We need the piece that carries a picking robot's arm between the two side plates of its chassis. Datum: centre of its top face, x across the robot, y along it.

- Side plates: inner faces at x = ±160, each 10 mm thick, with 5.5 mm holes at y = -50, 0 and 50, 5 mm below the datum.
- Arm foot, above a 2 mm deck: four M6 screws from above on a 110 mm circle at 45° to the axes; two 4 mm dowels on the same circle, at +x and +y.
- Three leads with plugs up to 11 mm across pass within 20 mm of the centre.

The arm can put 107 N m into it about any axis when it stops hard. Dry, inside the body. Keep it light; the whole robot is moved by hand. 10 a year.

The worst case is 107 N m about x, which tries to twist the bridge between the side plates. A 10 mm plate of 6061, 320 x 130, fills the gap and is thick enough for M5 threads in its end faces, three at each end.

Two windows, 76 x 84 mm, take out 0.34 kg of 1.1 kg. They leave a strip 23 mm wide along each edge. The strips lie 107 mm apart, so each carries 500 N when half the moment goes to each side. Taking the ends as hinges, 500 N x 86 mm / 383 mm³ = 112 MPa, against a yield of about 276. Corners of 12 mm radius ease the stress there.

A 50 mm hole passes the leads. The outline, hole and windows are laser-cut. The M6 threads and the end threads are drilled in a jig, and the dowel holes are reamed 0.03 under size, so that the dowels press in and stay when the arm comes off.

The part in CadQuery (millimetres):

```python
"""Arm bridge."""

import math
import cadquery as cq

PITCH = {2: 0.4, 2.5: 0.45, 3: 0.5, 4: 0.7, 5: 0.8, 6: 1.0}
DOWEL_PRESS = 0.03
FRAME_X = 165
FRAME_T = 10
FRAME_Z1 = 356
FRAME_IN = FRAME_X - FRAME_T / 2
BRIDGE_W, BRIDGE_T = 130, 10
BASE_PCD = 110
HUB_DOWEL = 4


def tap_depth(m, reach):
    """Blind threads for screws that enter by reach."""
    return math.ceil(reach + 3.5 * PITCH[m])


BRIDGE_SCREWS = [(y, FRAME_Z1 - BRIDGE_T / 2) for y in (-50, 0, 50)]
BASE_DOWELS = [(BASE_PCD / 2, 0), (0, BASE_PCD / 2)]


def make_arm_bridge():
    """Carries the arm between the side plates. The datum, the centre of its top face, lies at z = FRAME_Z1, its height above the floor."""
    bridge = (
        cq.Workplane("XY", origin=(0, 0, FRAME_Z1 - BRIDGE_T))
        .box(2 * FRAME_IN, BRIDGE_W, BRIDGE_T, centered=(True, True, False))
        .faces(">Z")
        .workplane(origin=(0, 0, FRAME_Z1))
        .hole(50)
        .polarArray(BASE_PCD / 2, 45, 360, 4)
        .hole(6)
        .pushPoints(BASE_DOWELS)
        .hole(HUB_DOWEL - DOWEL_PRESS)
    )
    windows = (
        cq.Workplane("XY", origin=(0, 0, FRAME_Z1 - BRIDGE_T))
        .pushPoints([(-100, 0), (100, 0)])
        .rect(76, 84)
        .extrude(BRIDGE_T)
        .edges("|Z")
        .fillet(12)
    )
    bridge = bridge.cut(windows)
    for side in (1, -1):
        taps = (
            cq.Workplane("YZ", origin=(side * FRAME_IN, 0, 0))
            .pushPoints(BRIDGE_SCREWS)
            .circle(5 / 2)
            .extrude(-side * tap_depth(5, 10))
        )
        bridge = bridge.cut(taps)
    return bridge


result = make_arm_bridge()
```
